- Job: carries one castor of a wheeled hospital robot out beyond the end of its welded frame.
- Datum: the outer side face of the frame's cross member, a 25 mm square steel tube.
- The castor's swivel axis is vertical, 59.5 mm out from that face.
- Its M10 stem passes through a steel crush sleeve, 14 mm outside and 25 mm long, which is welded in and must end flush above and below.
- A floor plate lies on top, level with the cross member's top. A 24 mm round post bears from below, level with its underside.
- Load: 345 N upward, when two castors carry the robot and someone leaning on it. The wheel may touch down 30 mm further out than the axis.
- Indoors, wet-mopped floors.
- 20 a year.

The cross member and the sleeve both ask for a part 25 mm high, so I use the same 25 × 25 × 1.5 mm square tube, sawn square to 77.5 mm and welded on by its end.

The worst moment is at that weld: 345 N × 89.5 mm = 30.9 N·m. With its rounded corners, the tube's section modulus is 1005 mm³, which gives 31 MPa. That leaves plenty for the shocks of door thresholds.

The stem's bolt force would crush a bare tube, hence the sleeve. Its hole is 14.1 mm through both walls, with a 1 mm chamfer at each face. The weld fills the chamfer and can be dressed flush. The top run of the end weld, in the groove at the cross member's rounded corner, must be dressed flush too; then floor plate and post lie flat. The tube runs 18 mm past the axis, which leaves 11 mm of wall beyond the hole. The part is coated with the finished frame.

The model, in FreeCAD:

```python
"""Outrigger. It lies along x about its middle, with z up; its end at -x is welded to the cross member. The Y sizes count from the middle of the robot."""

import FreeCAD as App
import Part
from FreeCAD import Vector

TUBE = 25
TUBE_WALL = 1.5
TUBE_R = 2
CASTOR_SLEEVE_D = 14
SLEEVE_PLAY = 0.1
WELD_CHAMFER = 1
CROSS_Y = 220
OUTRIGGER_END_Y = 310
CASTOR_Y = 292
UP = Vector(0, 0, 1)
DOWN = Vector(0, 0, -1)


def rounded_bar(length, side, r):
    """A square bar along x about its middle, with its long edges rounded."""
    bar = Part.makeBox(length, side, side, Vector(-length / 2, -side / 2, -side / 2))
    return bar.makeFillet(r, [e for e in bar.Edges if e.BoundBox.XLength > length / 2])


def sleeve_holes(tube, places, sleeve_d, side):
    """Through both walls of a square tube, each with its weld chamfer; the places lie on the tube's axis."""
    r = (sleeve_d + SLEEVE_PLAY) / 2
    for place in places:
        tube = tube.cut(Part.makeCylinder(r, side, place + DOWN * (side / 2)))
        for way in (UP, DOWN):
            base = place + way * (side / 2 - WELD_CHAMFER)
            tube = tube.cut(Part.makeCone(r, r + WELD_CHAMFER, WELD_CHAMFER, base, way))
    return tube


OUTRIGGER_L = OUTRIGGER_END_Y - CROSS_Y - TUBE / 2
OUTRIGGER_Y = OUTRIGGER_END_Y - OUTRIGGER_L / 2
length = OUTRIGGER_L
sleeves = [CASTOR_Y - OUTRIGGER_Y]
sleeve_d = CASTOR_SLEEVE_D
side = TUBE

tube = rounded_bar(length, side, TUBE_R)
tube = tube.cut(rounded_bar(length, side - 2 * TUBE_WALL, TUBE_R - TUBE_WALL))
tube = sleeve_holes(tube, [Vector(x, 0, 0) for x in sleeves], sleeve_d, side)

result = tube
Part.show(result)
```
